- Carries one fixed contact of a 10 A, 240 V relay and connects it to its pin.
- Datum: the pin's axis at the base's deck; "front" is towards the moving contact.
- Pin: 2.36 mm across, formed over to 3.4 mm just above the bracket, whose seat there allows 0.6 mm of height, then soldered to it.
- Contact rivet: 2 mm shank, 4 mm head facing front. Its axis is 11.8 mm above the deck and 2.2 mm outwards from the pin; the head seats 5.4 mm in front of the pin.
- An insulating wall, 7.3 mm high, stands 0.2 mm in front of that seat; another flanks it 5 mm outwards from the pin.
- The moving contact presses it rearwards with about 0.46 N. The contact gap is set on the finished relay, to about 0.1 mm.
- One in each relay: 500,000 a year.

The gap is adjusted after assembly, so the bracket has to bend by hand tool and then stay where it is put. Copper does that, and conducts best. I blank and bend it from 0.6 mm strip in a progressive die.

The upright is 5 mm wide: 3 mm² for the current, with room for the 2.1 mm rivet hole. Under 0.46 N at the contact, about 10.6 mm above the bend, it gives 0.46 x 10.6³ / (3 x 117,000 x 0.09) = 0.02 mm. The bend and the foot as far as the pin's flare, 3.9 mm in all, are free to lift and add 0.46 x 11.5² x 3.9 / (117,000 x 0.09) = 0.02 mm. That makes 0.04 mm, so most of the 0.3 mm overtravel still goes into the moving blade.

The bend's inside radius equals the thickness. The foot runs back from it to a 2.5 mm hole, where the pin's flare clamps it and solder keeps the joint sound if the plastic deck creeps, and its rear and inner edges lie 2 mm from the hole's centre, to stay away from the next pins. Nothing backs the upright from behind, so a rough adjustment can shift it.

The model, in CadQuery:

```python
"""Make bracket left. A fixed contact's bracket.

The origin is on the relay's axis, 30 below the deck; the pin's axis is at PINS[3].
Front is -x, outwards is +y and up is +z.
"""

from math import cos, pi, radians, sin, tan
import cadquery as cq

PIN_CIRCLE = 17.45
PIN_HOLE = 2.5
PINS = {n: (PIN_CIRCLE / 2 * cos(radians(45 * n - 22.5)), PIN_CIRCLE / 2 * sin(radians(45 * n - 22.5))) for n in range(1, 9)}
DECK_Z = 30
HINGE_X, HINGE_Z, SWING = -6, 67.2, 3.1
BLADE_X = -4
BLADE_T = 0.3
POLE_Y = 10.3
CONTACT_DOWN = 25.7
KINK_Z = -15
KINK = 2
CONTACT_H = 1
SHANK_D = 2
CONTACT_GAP = 0.8
BRACKET_T, BRACKET_W, EYE_R = 0.6, 5, 2
REST = cq.Location((HINGE_X, 0, HINGE_Z), (0, 1, 0), SWING)
BLADE_TIP = cq.Location((0, 0, KINK_Z), (0, 1, 0), KINK) * cq.Location((0, 0, -CONTACT_DOWN - KINK_Z))
CONTACT_AT = cq.Vector(*(REST * cq.Location((BLADE_X, 0, 0)) * BLADE_TIP).toTuple()[0])
STACK = BLADE_T / 2 + 2 * CONTACT_H + 0.03
OPEN_X = CONTACT_AT.x + STACK + CONTACT_GAP  # the bracket's face

x = OPEN_X
px, py = PINS[3]
heel, bent = x + 2 * BRACKET_T, DECK_Z + 2 * BRACKET_T
y0, y1, bevel = POLE_Y - BRACKET_W / 2, POLE_Y + BRACKET_W / 2, EYE_R * tan(pi / 8)

# The foot's corners (x, y) or (x, y, radius)
corners = [(heel, y0), (px - bevel - (y0 - py + EYE_R), y0, 1), (px - bevel, py - EYE_R, 1.5), (px + EYE_R, py - EYE_R, 1.5), (px + EYE_R, y1 - 2, 1), (px, y1, 1), (heel, y1)]
foot = (
    cq.Workplane("XY", origin=(0, 0, DECK_Z))
    .polyline([c[:2] for c in corners]).close()
    .moveTo(px, py).circle(PIN_HOLE / 2)
    .extrude(BRACKET_T)
)
for u, v, radius in (c for c in corners if c[2:]):
    foot = foot.edges(cq.selectors.NearestToPointSelector((u, v, DECK_Z + BRACKET_T / 2))).fillet(radius)

# A right-angle bend about (heel, bent)
inner, outer = BRACKET_T, 2 * BRACKET_T
c45 = cos(pi / 4)
elbow = (
    cq.Workplane("XZ", origin=(0, y0, 0))
    .moveTo(heel - outer, bent)
    .threePointArc((heel - outer * c45, bent - outer * c45), (heel, bent - outer))
    .lineTo(heel, bent - inner)
    .threePointArc((heel - inner * c45, bent - inner * c45), (heel - inner, bent))
    .close()
    .extrude(-BRACKET_W)
)

top = CONTACT_AT.z + BRACKET_W / 2
upright = (
    cq.Workplane("YZ", origin=(x, 0, 0))
    .moveTo(POLE_Y, (bent + top) / 2).rect(BRACKET_W, top - bent)
    .moveTo(POLE_Y, CONTACT_AT.z).circle((SHANK_D + 0.1) / 2)
    .extrude(BRACKET_T)
    .edges("|X and >Z").fillet(2)
)

result = foot.union(elbow).union(upright)
```
